When power fails, this piece must rise into a spinning steel star and stop a robot's motor. One design serves all six joints of an arm, so 12,000 a year.

Measure down from the star's underside, and sideways from the sliding axis. The star is 1.5 mm thick, and its tips end 3.2 mm short of that axis. With the brake free, keep 1 mm below the star; the stroke is 2.5 mm. The guide is a 4 mm hole that starts 5.7 mm down in the largest joints and 3.7 mm in the rest. A spring, Ø3.4, pushes up from below; its upper end is 17 mm down with the brake free. A solenoid's 2 mm rod pushes on the top.

A keeper screw with a 6 mm head, 7.3 mm to the side and 1.7 mm above the star's underside, must stop it from jumping out. Expect sideways shocks of about 300 N. It runs dry.

The head has two things to catch: star tips 3.2 mm from the axis and a keeper whose edge is 4.3 mm away. At Ø10 it overlaps them by 1.8 and 0.7 mm. It is round, so it works at any angle and can turn as it wears.

Length follows from the travel. The top rests 1 mm under the star and the spring meets the lower end 17 mm down, which makes 16 mm: a 14 mm stem and a 2 mm head. Raised, the head covers the star's full thickness. Lowered, it still clears the highest guide by 0.7 mm.

The stem is Ø3.94 for free sliding. A 300 N shock acts 6.45 mm above the guide and bends it to 300 × 6.45 / 6.0 = 320 MPa. Hardened 42CrMo4 takes that and resists the blows on the head's edge. The pin is turned from bar, hardened, and ground on the stem. A small cone under the head relieves the corner.

CAD program (CadQuery, mm):

```python
"""Brake pin, the same in all six joints. z runs up from the stem's lower end, which lies 17 mm below the star's underside
with the brake free."""

import cadquery as cq

LEAD_IN = 0.5
EDGE = 0.3
PIN_D = 4
PIN_STEM = 14
PIN_HEAD_D = 10
PIN_HEAD = 2

stem_r = (PIN_D - 0.06) / 2
head_r = PIN_HEAD_D / 2
top = PIN_STEM + PIN_HEAD

# (radius, z)
BRAKE_PIN_SECTION = [
    (0, 0),
    (stem_r - EDGE, 0),
    (stem_r, EDGE),
    (stem_r, PIN_STEM - LEAD_IN),
    (stem_r + LEAD_IN, PIN_STEM),
    (head_r, PIN_STEM),
    (head_r, top - EDGE),
    (head_r - EDGE, top),
    (0, top),
]

result = cq.Workplane("XZ").polyline(BRAKE_PIN_SECTION).close().revolve(360, (0, 0), (0, 1))
```
